Please carry a small valve block above a moving belt drive. The spot can get splashed.

Datum: chassis top, on the block's centre line, below the block's front face; y back.

- Block: 38 wide, y 0 to 20, underside at z 77, with M3 threads at x ±10, y 5, open downward.
- Its two valves stick out behind it to y 58 and hang down to z 78.
- The drive's bracket passes right through underneath, from y −23 to 54, up to z 39.
- Chassis: 3.4 mm holes at x ±12, y 81, screwed from below.
- Room: x ±27, back to y 105.

When a hose is pushed on, the block is pressed backward with 20 N at z 95. It should hardly move. One per machine, 1,500 a year.

The drive sweeps the floor right under the block, so the support has to stand behind it and reach forward. A Z of 3 mm DC01 steel, laser cut and bent twice, does that in one piece; zinc plating handles splashes.

The shelf runs at z 74 to 77, just under the valves, and ends in an upright whose front is at y 63. That leaves 9 mm to the passing bracket. The foot turns backward, away from the drive, and carries two M3 threads cut in the sheet, so it is screwed down from below without nuts.

It is as wide as the block, 38 mm. Pushing a hose on gives 20 N x 95 mm = 1,900 N mm at the foot; over 48 mm³ between its screw holes that is 40 MPa. Upright and foot together give about 0.5 mm at the hose.

The part in CadQuery (millimetres):

```python
"""Block stand. The brief's datum lies at x -86.5, y 180, z 13 here."""

import cadquery as cq

FOOT_H = 10
COVER_X = -86.5
TUBE_Z = 108
SHEET = 3
FLOOR = FOOT_H + SHEET
VALVE_BLOCK = (COVER_X, 180, TUBE_Z)
BLOCK_W = 38
BLOCK_Z = (-18, 10)
BLOCK_SCREWS = [(-10, 5), (10, 5)]
BLOCK_STAND_Y, BLOCK_FEET = 244.5, [(COVER_X + x, 261) for x in (-12, 12)]


def bend(y, z):
    """Selects the edge across the sheet at a corner of its section."""
    return cq.selectors.NearestToPointSelector((COVER_X, y, z))


t, top = SHEET, TUBE_Z + BLOCK_Z[0]
back, front = BLOCK_STAND_Y - t / 2, BLOCK_STAND_Y + t / 2
toe = BLOCK_STAND_Y + 24

stand = (
    cq.Workplane("YZ", origin=(COVER_X, 0, 0))
    .polyline([
        (VALVE_BLOCK[1], top),
        (front, top),
        (front, FLOOR + t),
        (toe, FLOOR + t),
        (toe, FLOOR),
        (back, FLOOR),
        (back, top - t),
        (VALVE_BLOCK[1], top - t),
    ])
    .close()
    .extrude(BLOCK_W / 2, both=True)
    # sheet bent to inner radius t
    .edges(bend(back, top - t) + bend(front, FLOOR + t))
    .fillet(t)
    .edges(bend(front, top) + bend(back, FLOOR))
    .fillet(2 * t)
)

# screws of the valve block
stand = (
    stand.copyWorkplane(cq.Workplane("XY", origin=(COVER_X, VALVE_BLOCK[1], top)))
    .pushPoints(BLOCK_SCREWS)
    .hole(3.4, t)
)

# taps in the foot
stand = (
    stand.copyWorkplane(cq.Workplane("XY", origin=(0, 0, FLOOR + t)))
    .pushPoints(BLOCK_FEET)
    .hole(3, t)
)

result = stand
```
